- A stop at the end of a gripper blade, so that a patty can't slide off while the robot swings.
- Datum: the blade's top face and the gripper's axis. The blade is 1.52 mm stainless sheet, from 22 to 72 mm out and 126 mm long.
- Its front edge slips under the product on a bevel that ends 27.1 mm out. That bevel must stay clear.
- Product: up to 100 mm across, 18 mm thick, 200 g, and soft. Sideways acceleration reaches 16 m/s², so about 3 N.
- Food contact, hot washing every night.
- 96 a year.

Three newtons need very little metal, so weight and cleaning decide. The lip is a flat 42 x 24 mm piece, laser-cut from the same 1.52 mm 304 as the blade. Equal thickness lets the two be welded without burning through either.

It begins 28 mm from the gripper's axis, just behind the bevel, and ends at 70 mm, 2 mm short of the blade's back edge. At 24 mm high it stands 6 mm above the thickest patty.

The two upper corners are rounded to 6 mm so that they don't cut product or hands. If all 3 N pushed at the top edge, the root would see 3 × 24 / 16 = 4.5 MPa.

CAD program (build123d, mm):

```python
"""Blade lip. Keeps the product from sliding off a blade's end.

x counts from the gripper's axis. y = 0 is the blade's top face, and the lip rises from it toward -y.
"""

from build123d import *

THIN = 1.52
LIP_X = (28, 70)
LIP_H = 24


def outline(points, plane=Plane.XY):
    """A face through corners (u, v); a third size rounds that corner."""
    with BuildSketch(plane) as sketch:
        with BuildLine():
            Polyline(*[p[:2] for p in points], close=True)
        make_face()
        for u, v, radius in [p for p in points if len(p) > 2]:
            fillet(sketch.vertices().sort_by_distance((u, v, 0))[0], radius)
    return sketch.sketch


def prism(sketch, amount, way=(0, 0, 1), mode=Mode.ADD):
    extrude(sketch, amount, dir=way, mode=mode)


with BuildPart() as lip:
    prism(outline([(LIP_X[0], 0), (LIP_X[1], 0), (LIP_X[1], -LIP_H, 6), (LIP_X[0], -LIP_H, 6)]), THIN)

result = lip.part
```
